In an artificial knee, an oil cylinder brakes the joint by pushing on the knee head through this pin. Distances run along the pin from its middle.

- The cylinder's eye swings on the pin by up to 150 degrees, in a PTFE-lined bush of 8 mm bore that reaches from -7.5 to +7.5 mm.
- The head holds the pin on both sides, in 8 mm holes from 7.6 to 22 mm. Their outer mouths are countersunk at 90 degrees to 11.2 mm.
- Nothing may stand out beyond 22 mm, as a wall sweeps past 1 mm away.
- The worst load is 10.4 kN across the pin. Smaller loads come at every step.
- The pin must not wander endways, yet has to come out for service.
- Rain and sweat reach it.
- 1,500 are needed a year.

Bending settles this pin. Each side carries 5.2 kN, and the middle of the head's grip lies 9.2 mm outside the middle of the half load. That makes 48 N m, or about 960 MPa in an 8 mm section. I therefore take stainless 420, hardened to 48 HRC, which also resists sweat. It is turned, then ground to 7.97 mm, to slide into the holes and give the bush's lining a smooth track.

Each end is tapped M5 for a countersunk screw, whose head sits in the hole's countersink and stops the pin from wandering. The pin is 37.6 mm long, so it ends 3.2 mm inside each face and leaves room for the 3.1 mm heads.

The threads are 8.5 mm deep and their drill holes end 8.7 mm from the middle. The pin is thus solid where it is sheared, at 7.6 mm. Chamfered ends help it in.

The model, in FreeCAD:

```python
"""Rod pin."""

import FreeCAD as App
import Part
from FreeCAD import Vector

ROD_PIN_HALF = 18.8
ROD_PIN_SCREW = (5, 10)
EYE_PIN = [(7.2, -ROD_PIN_HALF), (7.97, 0.5 - ROD_PIN_HALF), (7.97, ROD_PIN_HALF - 0.5), (7.2, ROD_PIN_HALF)]
EYE_PIN_TAPPED = 8.5
METRIC = {2: (0.4, 3.8, 1.5), 3: (0.5, 5.5, 2.5), 4: (0.7, 7, 3), 5: (0.8, 8.5, 4), 8: (1.25, 13, 6)}


def turned(outside):
    """The solid inside a turned contour of (diameter, z) points, from the bottom up."""
    pieces = []
    for (d1, z1), (d2, z2) in zip(outside, outside[1:]):
        if z1 == z2:
            continue
        if d1 == d2:
            pieces.append(Part.makeCylinder(d1 / 2, z2 - z1, Vector(0, 0, z1)))
        else:
            pieces.append(Part.makeCone(d1 / 2, d2 / 2, z2 - z1, Vector(0, 0, z1)))
    return pieces[0].multiFuse(pieces[1:]).removeSplitter()


def tapped(diameter, depth, pitch=None):
    """A blind tapped hole down from z = 0, with the tap drill's run-out under it."""
    pitch = pitch or METRIC[diameter][0]
    return turned([(diameter - pitch, -depth - 2 * pitch), (diameter - pitch, -depth), (diameter, -depth), (diameter, 0)])


pin = turned(EYE_PIN)
hole = tapped(ROD_PIN_SCREW[0], EYE_PIN_TAPPED).translated(Vector(0, 0, ROD_PIN_HALF))
pin = pin.cut(hole)
pin = pin.cut(hole.rotated(Vector(0, 0, 0), Vector(1, 0, 0), 180))

result = pin
Part.show(result)
```
